This part holds one drive wheel's gearbox and bearing housing to the frame of a child's power wheelchair. Two a chair, 300 a year.

Datum is the axle's centre. The gearbox lies against the inner face, with four M8 threads at 24 mm up, down, forward and back of the axle, on the corners of a 48 mm square. On the outer face sits a bearing housing with a 90 mm flange; its 46 mm spigot passes through to the gearbox, and its screws clamp all three together. The motor stands upright on the gearbox, 76 mm across and centred 28 mm behind the axle; from 58 mm above the axle upward it reaches 6 mm outboard over your part. The steel floor pan's top is 57 mm below the axle and starts 22 mm ahead of it. The mast's flat front face is 89.8 mm behind the axle and rises well above it. Both can be welded to.

The wheel puts up to 830 N upward, 113 mm outboard of your part, and the drive reacts with 45 N m at peak.

The wheel's overhang is what matters: 830 N x 113 mm = 94 N m, bending the part sideways. Pan and mast offer two edges at right angles, so a flat plate welded along both is enough, with no bends or brackets.

I cut it from 8 mm S235. The foot is 108 mm long. If that edge alone took the moment, the stress would be 94,000 / (108 x 8² / 6) = 82 MPa. The rear edge runs 157 mm up the mast and shares the load, so the plate tapers upward there beyond the gearbox. Its upper edge keeps 7 mm clear of the motor.

The centre hole is 46.3 mm for the 46 mm spigot, and the four screw holes are 9 mm, so the gearbox can settle on the housing after welding. The foot starts 18 mm ahead of the axle, which leaves 4 mm of pan for the weld's end. Laser cutting gives all of it in one pass, and the same blank fits both sides.

The part in OpenSCAD (millimetres):

```openscad
// Gearbox plate, drawn lying flat: x points to the chair's rear, y up, z across the chair; the origin is on the axle.

$fn = 96;

CLEAR_M8 = 9;
PAN_Z = 64;
PAN_T = 6;
DECK_Z = PAN_Z + PAN_T;
WHEEL_D = 254;
AXLE_Z = WHEEL_D / 2;
GEARBOX_PLATE_T = 8;
GEARBOX_BOLTS = [for (a = [-1, 1], b = [-1, 1]) [a * 24, b * 24]];
SPIGOT_D = 46;
LOBE_Y = 122;
ROLLER = [35, 55, 10];
MAST_T = 5;
MAST_GAP = ROLLER[1] - 0.6;
MAST_FRONT = LOBE_Y - MAST_GAP / 2 - MAST_T;
eps = 0.01;

function unit(v) = v / norm(v);

// The points of one corner, rounded if it has a radius.
function corner(before, p, after, radius) =
    radius == 0 ? [p] :
    let (
        u = unit(before - p),
        v = unit(after - p),
        half = acos(u * v) / 2,
        mid = unit(u + v),
        centre = p + mid * radius / sin(half),
        middle = atan2(-mid[1], -mid[0]),
        sweep = sign(cross(v, u)) * (180 - 2 * half),
        steps = ceil($fn * abs(sweep) / 360)
    )
    [for (i = [0 : steps])
        let (angle = middle + sweep * (i / steps - 0.5))
        centre + radius * [cos(angle), sin(angle)]];

// A closed outline through corners [a, b] or [a, b, radius].
module outline(points) {
    n = len(points);
    xy = [for (p = points) [p[0], p[1]]];
    polygon([
        for (k = [0 : n - 1])
            each corner(xy[(k + n - 1) % n], xy[k], xy[(k + 1) % n],
                        len(points[k]) > 2 ? points[k][2] : 0)
    ]);
}

module holes(places, d, depth) {
    for (p = places)
        translate([p[0], p[1], -eps])
            cylinder(d = d, h = depth + 2 * eps);
}

difference() {
    linear_extrude(GEARBOX_PLATE_T)
        outline([
            [-18, DECK_Z - AXLE_Z],
            [MAST_FRONT, DECK_Z - AXLE_Z],
            [MAST_FRONT, 100],
            [72, 100, 8],
            [54, 50, 12],
            [-46, 50, 20],
            [-46, -42, 10]
        ]);
    holes([[0, 0]], SPIGOT_D + 0.3, GEARBOX_PLATE_T);
    holes(GEARBOX_BOLTS, CLEAR_M8, GEARBOX_PLATE_T);
}
```
